The sweeping roller is pulled off its drive by hand for cleaning. Design the cap that closes each end of its tube; both ends use the same one, 8,000 a year. Measure inward from the end plate's inner face, in mm.

- Aluminium tube 32 × 1.5, starting at 8.
- Four bristle strips are bonded on the tube; their feet are 1.4 thick, start at 8.5, and carry bristles from 13 on.
- A fixed boss, 22 across, reaches in to 17.
- From it a 10 mm stub reaches to 33, at the idle end to 32.7 for end play. At the driven end a 3 × 20 cross pin sits at 22.
- A felt ring on the end plate, 30 outside, ends at 6 and should rub on the cap.

Torque is 0.35 N m, 0.7 at a jam. Hair and grit are everywhere. Keep within a 60 mm circle, because the roller leaves through a round opening.

The cap must centre the roller on the stub, take its torque and still pull off freely. Glass-filled nylon is stiff and wears well against the steel pin; moulding forms the nested shape in one piece.

It is a deep cup that slips over the fixed boss with 0.7 mm to spare at the mouth, so the bearing support needs no extra length. Behind the cup's floor a 10.12 mm socket fits the stub.

Two pairs of ribs, square to each other, cross the floor. Parted in the middle by the stub's opening, each pair leaves a 3.4 mm slot for the cross pin. At 0.7 N m the pin presses with about 43 N on each side. The pin is round and the ribs are flat, so it bears on a line and will bed in there. The rib itself holds: 43 N, 4 mm above a root 5 mm long and 2.6 mm thick, bends it by about 31 MPa, against some 100 for damp glass-filled nylon. At the other end the slots simply stay empty.

With one pair alone, the pin could miss the slot. The opening parts the ribs by nearly 10 mm, so the pin would also drop in crosswise, and then drive on the ribs' sharp inner corners with about 55 N each. With the second pair it finds a slot every quarter turn and can drop in nowhere else. Between the ribs the opening is 13 mm wide, which keeps neighbouring ribs at least 0.8 mm apart; a narrower one would leave slivers between them, too thin to mould.

Outside, a plug 28.8 mm across enters the tube for gluing. A rim 39.4 mm across covers the first 3.8 mm of the strips' feet, so their ends can't peel up. Its front face, at 5.5 mm, presses 0.5 mm into the felt. At 6 mm it would only just touch, and the roller's 0.3 mm of end play could open a gap for hair; at 5.5 mm the play still leaves 0.2 mm of press.

The part in build123d (millimetres):

```python
"""Roller cap. A cup that slips over a bearing's boss, onto its stub. The drive pin lies between two ribs; the rim holds the strips' ends down.
z = 0 is the end plate's inner face, and inward is -z."""

from math import radians, sin, tan
from build123d import *

SIDES = (1, -1)
THIN = 2.5
TUBE_WALL = 1.5
CORE_D = 32
CORE_HALF = 171
STRIP_FOOT = (12, 1.4)  # bonded to the core, and under the caps' rims at both ends
DECK_HALF = 179


def slope(degree):
    return tan(radians(degree))


def figure(*points):
    """A flat face through points (u, v); a third number rounds that corner."""
    spots, rounds = [Vector(*p[:2]) for p in points], []
    for k, (point, here) in enumerate(zip(points, spots)):
        if len(point) == 2 or not point[2]:
            rounds.append([here])
            continue
        back, on = (spots[k - 1] - here).normalized(), (spots[(k + 1) % len(spots)] - here).normalized()
        half, r = radians(back.get_angle(on)) / 2, point[2]
        rounds.append([here + back * (r / tan(half)), here + (back + on).normalized() * (r / sin(half) - r), here + on * (r / tan(half))])
    edges = []
    for this, following in zip(rounds, rounds[1:] + rounds[:1]):
        if len(this) == 3:
            edges.append(Edge.make_three_point_arc(*this))
        if (this[-1] - following[0]).length > 1e-5:
            edges.append(Edge.make_line(this[-1], following[0]))
    return Face(Wire(edges))


def slab(u0, u1, v0, v1, r=0, inset=0):
    u0, u1, v0, v1, r = u0 + inset, u1 - inset, v0 + inset, v1 - inset, max(r - inset, 0.3) if r else 0
    return figure((u0, v0, r), (u1, v0, r), (u1, v1, r), (u0, v1, r))


def pane(u, v, size, r=0, inset=0):
    return slab(u - size[0] / 2, u + size[0] / 2, v - size[1] / 2, v + size[1] / 2, r, inset)


def lofted(*rows, plane=Plane.XY, ruled=True):
    """A solid through rows (height, face)."""
    return Solid.make_loft([(plane.offset(height) * face).outer_wire() for height, face in rows], ruled)


def turned(*points):
    return Solid.revolve(Plane.XZ * figure(*points), 360, Axis.Z)


def cut(*solids):
    add(list(solids), mode=Mode.SUBTRACT)


def repeat(places, solid, mode=Mode.ADD):
    with Locations(*places):
        add(solid, mode=mode)


def rib(wide, long, z0, z1):
    """A rib on the z axis, wide along x at its tip z0, drafted toward its root z1."""
    return lofted((z0, pane(0, 0, (wide, long))), (z1, pane(0, 0, (wide, long), 0, -abs(z1 - z0) * slope(0.55))))


BOSS_D = 22
BOSS_END = -17
CORE_END, SOCKET_FLOOR, DRIVE_PIN_Z, DRIVE_PIN = CORE_HALF - DECK_HALF, -33, -22, (3, 20)
STUB_D = 10
CUP_R, CUP_FLOOR, STRIP_TOP = BOSS_D / 2 + 0.7, DRIVE_PIN_Z - 4, CORE_D / 2 + STRIP_FOOT[1]

plug, bore, lip, rim = CORE_D / 2 - TUBE_WALL - 0.1, STUB_D / 2 + 0.06, STRIP_TOP + 0.3, STRIP_TOP + 2.3
with BuildPart() as cap:
    add(turned((CUP_R + 0.5, CORE_END + 2.5), (rim, CORE_END + 2.5), (rim, CORE_END), (rim - 0.2, CORE_END - 4.3), (lip + 0.2, CORE_END - 4.3), (lip, CORE_END), (plug, CORE_END),
               (plug, CORE_END - 8), (plug - 0.5, CUP_FLOOR - THIN), (bore + 2.6, CUP_FLOOR - THIN), (bore + 2.4, SOCKET_FLOOR - THIN), (0, SOCKET_FLOOR - THIN),
               (0, CUP_FLOOR), (CUP_R - 0.4, CUP_FLOOR), (CUP_R, CORE_END + 1)))
    # Two pairs of ribs, square to each other: the pin finds a slot every quarter turn, and the wide opening keeps neighbours apart
    repeat([Rot(0, 0, turn) * Pos(0, s * (DRIVE_PIN[0] / 2 + 1.45)) for turn in (0, 90) for s in SIDES],
           rib(2 * CUP_R + 0.6, THIN, DRIVE_PIN_Z + 3, CUP_FLOOR - 0.5))
    cut(turned((0, BOSS_END), (bore + 1.6, BOSS_END), (bore + 1.4, CUP_FLOOR), (bore, CUP_FLOOR - 1), (bore, SOCKET_FLOOR), (0, SOCKET_FLOOR)))

result = cap.part
```
